Roof of a floor-standing electrical cabinet, 12 a year.

- The cabinet's shell is a U of 2 mm steel sheet, bent to an inside radius of 2 mm and open to the front. Inside, it is 796 mm wide and 246 mm deep from back wall to front edge. The roof lies inside it, level with the shell's top.
- A flat cover closes the front against a foam strip. Along the top edge, the strip lies from 7 to 19 mm below the cabinet's top, and needs a flat face behind it.
- Two M6 screws pull the cover on there, 310 mm either side of the middle and 26 mm below the top. They are undone often, and nobody can hold a nut behind them.
- No cables enter from above; dust must stay out.

The roof has two jobs: to close the top, and to give the cover something to seal and pull against. One folded sheet, welded in, does both. It is 3 mm mild steel, 796 mm wide and 246 deep, and its front edge is folded down into a 40 mm flange flush with the shell's front edge. A separate sealing bar would add a piece and a weld across the front.

The flange's height follows from what it carries. The foam takes it down to 19 mm, and the screws sit at 26, outside the strip's path, so they don't pierce the seal. Below them, 14 mm is left for the nuts' bodies.

Two 8.7 mm holes take clinch nuts, which are pressed in from behind and stay put when the cover comes off. The rear corners are rounded 3 mm to clear the shell's bends. Blank and holes are cut by laser and folded once on the brake; 12 a year need no special tool.

The part in OpenSCAD (millimetres):

```openscad
// Switch cabinet roof, drawn upside down: z = 0 is the cabinet's top, and +z runs down into the cabinet. y = 0 is the outside of the shell's back wall, and +y runs to the front.

$fn = 96;
eps = 0.01;

CLINCH_HOLE = 8.7;
THIN = 2;
SWITCH_CABINET = [800, 250, 1720];
LID_FLANGE = 40;
LID_SHEET = 3;

function arc(centre, r, from, to, steps = $fn / 4) =
    [for (i = [0 : steps]) let (a = from + (to - from) * i / steps) centre + r * [cos(a), sin(a)]];

// The section of a bent sheet; the inside radius is one thickness.
module cabinet_lid_fold(size, thick) {
    front = size[1] - THIN;
    bend = [front - 2 * thick, 2 * thick];
    polygon(concat(
        [[THIN, 0]],
        arc(bend, 2 * thick, -90, 0),
        [[front, LID_FLANGE], [front - thick, LID_FLANGE]],
        arc(bend, thick, 0, -90),
        [[THIN, thick]]
    ));
}

// The lid from above, with its back corners rounded.
module cabinet_lid_plan(size) {
    half = size[0] / 2 - THIN;
    r = THIN + 1;
    hull() {
        for (side = [-1, 1])
            translate([side * (half - r), THIN + r]) circle(r);
        translate([-half, size[1]]) square([2 * half, THIN]);
    }
}

module cabinet_nut_holes(size) {
    for (side = [-1, 1])
        translate([side * (size[0] / 2 - 90), size[1] - THIN + eps, LID_FLANGE - 14])
            rotate([90, 0, 0])
                cylinder(d = CLINCH_HOLE, h = LID_SHEET + 2 * eps);
}

module cabinet_lid(size) {
    difference() {
        intersection() {
            rotate([90, 0, 90])
                linear_extrude(size[0], center = true)
                    cabinet_lid_fold(size, LID_SHEET);
            translate([0, 0, -eps])
                linear_extrude(LID_FLANGE + 2 * eps)
                    cabinet_lid_plan(size);
        }
        cabinet_nut_holes(size);
    }
}

cabinet_lid(SWITCH_CABINET);
```
